A field cart finds its way with a laser scanner that stands out in front of the body's flat front panel. The scanner needs a mount.

Datum: centre of the scanner's seat, on its underside.
- Panel face 87 mm behind. It has two M6 threads at 22 mm to each side, 40 mm above the seat.
- The scanner's foot is 110 mm across, with M4 threads at 28 mm left, right and ahead, entered from below.
- A plug block, 48 wide and 28 long, hangs 45 mm down from the foot, centred 32 mm behind the datum.
- The scan must be levelled from side to side at assembly.
- Someone may lean on the scanner: 150 N down.
- Rain, mud, knocks against shins.
- 20 pieces a year.

The scanner stands on a shelf with one upright leg against the panel, cut by laser from 5 mm 5052 and bent once at an 8 mm inside radius.

The plug block decides the strength. Its 50 x 30 mm window leaves only 30 mm of the 80 mm width. At the window's rear edge, 47 mm behind the load, 150 x 47 / 125 gives 56 MPa, which 5 mm carries easily.

The M6 holes are upright slots, 14 mm long. One side can go up and the other down, which tilts the scan by a few degrees. The shelf ends 41 mm ahead of the centre, under the foot, and its front corners are rounded to 30 mm for the shins. It is tumbled, then powder-coated.

The part in CadQuery (millimetres):

```python
"""Scanner bracket. z = 0 is the shelf's underside, 5 mm below the face that the scanner sits on; the panel lies toward +y."""

import cadquery as cq

BODY_L = 650
BODY_Y = BODY_L / 2
SCANNER_Y = -412
SCANNER_Z = 285
SCANNER_HOLES, PLUG_BLOCK, PLUG_BLOCK_Y = ((-28, 0), (28, 0), (0, -28)), (48, 28, 45), 32
ARM_W, ARM_L, ARM_H, ARM_T, ARM_R, ARM_SLOT_X, ARM_SLOT_Z = 80, 128, 65, 5, 8, 22, 325
CLEAR = {3: 3.4, 4: 4.5, 5: 5.5, 6: 6.6, 8: 9, 10: 11}

root = -BODY_Y - SCANNER_Y - ARM_R - ARM_T
tip = root + ARM_R + ARM_T - ARM_L

# Shelf, bend and leg in one profile
part = (
    cq.Workplane("YZ")
    .moveTo(tip, 0)
    .lineTo(root, 0)
    .tangentArcPoint((root + ARM_R + ARM_T, ARM_R + ARM_T), relative=False)
    .lineTo(root + ARM_R + ARM_T, ARM_H)
    .lineTo(root + ARM_R, ARM_H)
    .lineTo(root + ARM_R, ARM_R + ARM_T)
    .tangentArcPoint((root, ARM_T), relative=False)
    .lineTo(tip, ARM_T)
    .close()
    .extrude(ARM_W / 2, both=True)
    .faces("<Y")
    .edges("|Z")
    .fillet(30)
)

# Scanner screws and the window for the plug block
screws = cq.Workplane("XY").pushPoints(SCANNER_HOLES).circle(CLEAR[4] / 2).extrude(ARM_T)
window = (
    cq.Workplane("XY", origin=(0, PLUG_BLOCK_Y, 0))
    .rect(PLUG_BLOCK[0] + 2, PLUG_BLOCK[1] + 2)
    .extrude(ARM_T)
    .edges("|Z")
    .fillet(3)
)
slots = (
    cq.Workplane("XZ", origin=(0, root + ARM_R, 0))
    .pushPoints([(s * ARM_SLOT_X, ARM_SLOT_Z - SCANNER_Z + ARM_T) for s in (-1, 1)])
    .slot2D(14, CLEAR[6], 90)
    .extrude(-ARM_T)
)  # to level the scan

result = part.cut(screws).cut(window).cut(slots)
```
